A toy drone holds its height by air pressure. Gusts from its own propellers reach the sensor through vents in the body, and light can disturb it as well. It needs a cover that slow pressure changes still pass through.

The sensor's lid is 2.5 x 2 mm and flat. Measured from its centre, the pressure port is 0.7 mm off along the long side. The body's roof leaves at least 2.5 mm above the level of the lid.

The cover is fixed to the lid by hand, and nothing may block the port. We need 200,000 a year.

Open-cell foam lets the pressure through but slows a gust, and dark foam shades the port. Closed-cell foam would seal it.

The piece is a 4 mm square, 2 mm thick. It overhangs the lid by 0.75 mm at the ends and 1 mm at the sides, so air has to come through foam to reach the port, and a small error in placing does no harm. The thickness leaves at least 0.5 mm below the roof, which therefore doesn't press on the sensor.

An adhesive backing would cover the port, so the foam has none. One dot of glue at the lid's far end holds it. A steel-rule die cuts it, with 1 mm corners.

The model, in OpenSCAD:

```openscad
// Barometer foam.

$fn = 96;

DIE_CUT_R = 1;
FOAM_W = 4;
FOAM_T = 2;
w = FOAM_W;
l = FOAM_W;
t = FOAM_T;

module rectangle_rounded(w, l, r) {
    offset(r = r)
        square([w - 2 * r, l - 2 * r], center = true);
}

linear_extrude(height = t)
    rectangle_rounded(w, l, DIE_CUT_R);
```
